- Right main beam of a cargo drone. It joins front and rear arms and carries the battery cage.
- Datum: mid-length, mid-height; y to the tail, z up.
- At y ±289: arm joint outside; inside, a 6.35 mm plate for the landing leg, then the end frame. Four M6 on 24 × 44 mm, two 10 mm dowels 48 mm apart, a 25 mm wire passage; the pattern's top leans 19° aft.
- Inside: cage plate, 4 mm rivets at (−174, 12), (−160, 12), (±70, −10), (170, −27), (170, 12). Crossbeam, M6 at (1.2, 5.9), (−2.8, −13.7).
- Outside: arm rests, 4.2 mm tapping screws at (∓93.2, ±0.3), (∓86.7, ±19.2).
- On top at y −106.5: power socket tilted 11.5°, wires ±10 mm, screws ±29 mm, signal wire 7.5 mm outboard.
- Cables enter inside near y ±240; a 20 × 12 mm duct lies within.
- Load: 433 N up at y ±700 mm, 610 mm outboard of the beam; weight mid-length.
- Rain; 100 a year.

The beam must bend little, take bolts from the side and hide cables, so it is a box: 25.4 × 76.2 × 1.6 mm 6061-T6, sawn to 644 mm and milled. The 22.2 mm inside takes the duct.

The weakest section is at the power socket, where a 14 mm hole opens the top wall. There 433 N × 0.60 m = 260 N m over about 4,300 mm³ gives 60 MPa, well under the alloy's 240 MPa. The thrust also twists each arm joint with 433 N × 0.61 m = 264 N m. The end frame takes this across to the opposite arm, so equal thrusts don't twist the beam.

M6 bolts would crush thin walls. Their holes are therefore 11.3 mm in the inner wall and 6.6 mm in the outer: a sleeve enters from inside and stands against the outer wall. The dowel holes pierce only the outer wall, where the arm joint sits.

The cables enter by 42 × 32 mm slots in the inner wall, with 8 mm corners. At the socket, 14 mm holes leave room for insulation round each wire. Tapping screws get 3.3 mm pilots.

The model, in CadQuery:

```python
"""Right rail."""

from math import cos, radians, tan

import cadquery as cq

CENTRE_Z = 697  # middle of the rails above the floor
RAIL_SLOPE = 11.5  # the rails climb toward the tail
ARM_PITCH = 7.5  # the arms' planes fall toward the tail, so that the folded arms pass each other; the controller is trimmed to hover nose down
ROOT_Y = 289  # arm roots along the rails
FRONT, REAR = -1, 1
CLEAR = {3: 3.4, 4: 4.5, 5: 5.5, 6: 6.6}
RIVET_HOLE, PILOT = 4.1, 3.3  # for 4 mm blind rivets and 4.2 mm tapping screws
RAIL_W, RAIL_H, RAIL_WALL, RAIL_HALF, RAIL_R = 25.4, 76.2, 1.6, 322, 2.5
RAIL_RIVETS = [(-174, 12), (-160, 12), (-70, -10), (70, -10), (170, -27), (170, 12)]  # clear of the wires' lanes
RAIL_SLOT = (219, 261, -1, 31)
RAIL_SLOT_R = 8
SLEEVE_HOLE = 11.3
BEAM_Z = 693
BEAM_BOLT = 10
PLUG_Y = 112
PLUG_PINS = 10
WEDGE_H = 11
SOCKET_SCREW = 29
LEAD_WAY = 14
PLUG_KEY = 7.5
SIGNAL_WAY = 5
CLIP_FROM_ROOT = 185
CLIP_SCREWS = (-64, -84)
FORK_BOLT, WIRE_HOLE = (12, 22), 25
DOWEL_D = 10
DOWEL_Z = 24
RAIL = cq.Location((0, 0, CENTRE_Z), (RAIL_SLOPE, 0, 0))
ENDS, SIDES = (FRONT, REAR), (-1, 1)


def cosd(angle):
    return cos(radians(angle))


def tand(angle):
    return tan(radians(angle))


def point(frame, *xyz):
    return (frame * cq.Location(xyz)).toTuple()[0]


def four(x, y):
    return [(i * x, j * y) for i in SIDES for j in SIDES]


def rail_top(y):
    return CENTRE_Z + y * tand(RAIL_SLOPE) + RAIL_H / 2 / cosd(RAIL_SLOPE)


def on_rail(spot):
    """Where a point of the aircraft lies along and above the rails' centre line."""
    return point(RAIL.inverse, *spot)[1:]


def bores(d, x, spots, depth):
    """Cylinders along X from the plane at x, at spots (y, z)."""
    return cq.Workplane("YZ", origin=(x, 0, 0)).pushPoints(spots).circle(d / 2).extrude(depth)


BAY = {end: cq.Location(point(RAIL, 0, end * ROOT_Y, 0), (-ARM_PITCH, 0, 0)) for end in ENDS}
side = -1

inner, outer = -side * RAIL_W / 2, side * RAIL_W / 2
inward = side * RAIL_WALL  # through the inner wall; the outer wall is drilled the other way
bolts = [on_rail(point(BAY[end], 0, y, z)) for end in ENDS for y, z in four(*FORK_BOLT)]
bolts += [on_rail((0, 0, BEAM_Z + k * BEAM_BOLT)) for k in SIDES]
clips = [on_rail(point(BAY[end], 0, -end * CLIP_FROM_ROOT, end * z)) for end in ENDS for z in CLIP_SCREWS]
dowels = [on_rail(point(BAY[end], 0, 0, k * DOWEL_Z)) for end in ENDS for k in SIDES]

bar = (
    cq.Workplane("XZ", origin=(0, RAIL_HALF, 0))
    .rect(RAIL_W, RAIL_H)
    .extrude(2 * RAIL_HALF)
    .edges("|Y")
    .fillet(RAIL_R)
)
hollow = (
    cq.Workplane("XZ", origin=(0, RAIL_HALF, 0))
    .rect(RAIL_W - 2 * RAIL_WALL, RAIL_H - 2 * RAIL_WALL)
    .extrude(2 * RAIL_HALF)
    .edges("|Y")
    .fillet(RAIL_R - RAIL_WALL)
)

y0, y1, z0, z1 = RAIL_SLOT
slots = (
    cq.Workplane("YZ", origin=(inner - 3, 0, 0))
    .pushPoints([(end * (y0 + y1) / 2, end * (z0 + z1) / 2) for end in ENDS])
    .rect(y1 - y0, z1 - z0)
    .extrude(6)
    .edges("|X")
    .fillet(RAIL_SLOT_R)
)

tube = (
    bar.cut(hollow)
    .cut(bores(SLEEVE_HOLE, inner, bolts, inward))
    .cut(bores(CLEAR[6], outer, bolts, -inward))
    .cut(bores(PILOT, outer, clips, -inward))
    .cut(bores(RIVET_HOLE, inner, RAIL_RIVETS, inward))
    .cut(bores(WIRE_HOLE, inner, [(end * ROOT_Y, 0) for end in ENDS], side * RAIL_W))
    .cut(slots)
    .cut(bores(DOWEL_D, outer, dowels, -inward))
)

# the plug's holes are upright in the aircraft, so they lean in the rail
socket = cq.Plane(RAIL.inverse * cq.Location((0, side * PLUG_Y, rail_top(side * PLUG_Y) + WEDGE_H)))
for d, spots in [
    (SIGNAL_WAY, [(side * PLUG_KEY, 0)]),
    (LEAD_WAY, [(0, k * PLUG_PINS) for k in SIDES]),
    (PILOT, [(0, k * SOCKET_SCREW) for k in SIDES]),
]:
    tube = tube.cut(cq.Workplane(socket).pushPoints(spots).circle(d / 2).extrude(-30))

result = tube
```
